- One of four outlets at the top of a fogging robot's upright mist pipe.
- Datum: the pipe's axis, measured along the outlet's own axis, which rises by 14 degrees.
- It is cemented into a PVC socket with a bore of 25.1 mm that runs from 32 to 67 mm.
- The mist must leave at least 165 mm out from the pipe, measured level, but no more than 220, to stay within the robot's width.
- Condensate must run back into the pipe.
- Someone may catch a sleeve on the tip: 20 N sideways.
- Disinfectant mist inside and out.
- 2,000 a year.

Stock PVC pressure pipe, 25 mm outside with a 1.5 mm wall, fits the socket with 0.1 mm for cement, so a nozzle is simply a sawn length. A mould could add nothing that the mist needs.

It starts at the socket's inner end and uses all 35 mm of the joint. At 160 mm long its tip lies 192 mm along the axis, which is 192 × cos 14° = 186 mm out, between the two limits. The bore is plain and 22 mm wide from end to end, so condensate meets no lip on its way back.

A caught sleeve bends it at the socket's mouth with 20 × 125 = 2.5 N m. The tube's section modulus is 614 mm³, so it sees 4 MPa, a small part of what PVC bears. Both ends are square and deburred, and it can go in either way round.

CAD program (build123d, mm):

```python
"""Nozzle. Its inner end lies at z = 0, which is 32 along the outlet's axis from the pipe's axis; z runs outward to the tip."""

import math
from build123d import *

NOZZLE_D = 25
NOZZLE_WALL = 1.5
NOZZLE_SEAT = 32
NOZZLE_TIP = 192


def outline(points, radii=None):
    """A face through the corners, each rounded by its radius."""
    face = Face(Wire.make_polygon([Vector(*p) for p in points]))
    for point, radius in zip(points, radii or ()):
        if radius:
            face = face.fillet_2d(radius, [min(face.vertices(), key=lambda v: math.dist((v.X, v.Y), point))])
    return face


def turned(profile, at=((0, 0),), plane=Plane.XY, mode=Mode.ADD):
    """Revolves a profile of (radius, level) at each place."""
    solid = Solid.revolve(Plane.XZ * outline(profile), 360, Axis.Z)
    add([plane * (Pos(u, v) * solid) for u, v in at], mode=mode)


def sleeve(outside, inside, span, plane=Plane.XY):
    turned([(inside / 2, span[0]), (outside / 2, span[0]), (outside / 2, span[1]), (inside / 2, span[1])], plane=plane)


with BuildPart() as nozzle:
    sleeve(NOZZLE_D, NOZZLE_D - 2 * NOZZLE_WALL, (0, NOZZLE_TIP - NOZZLE_SEAT))

result = nozzle.part
```
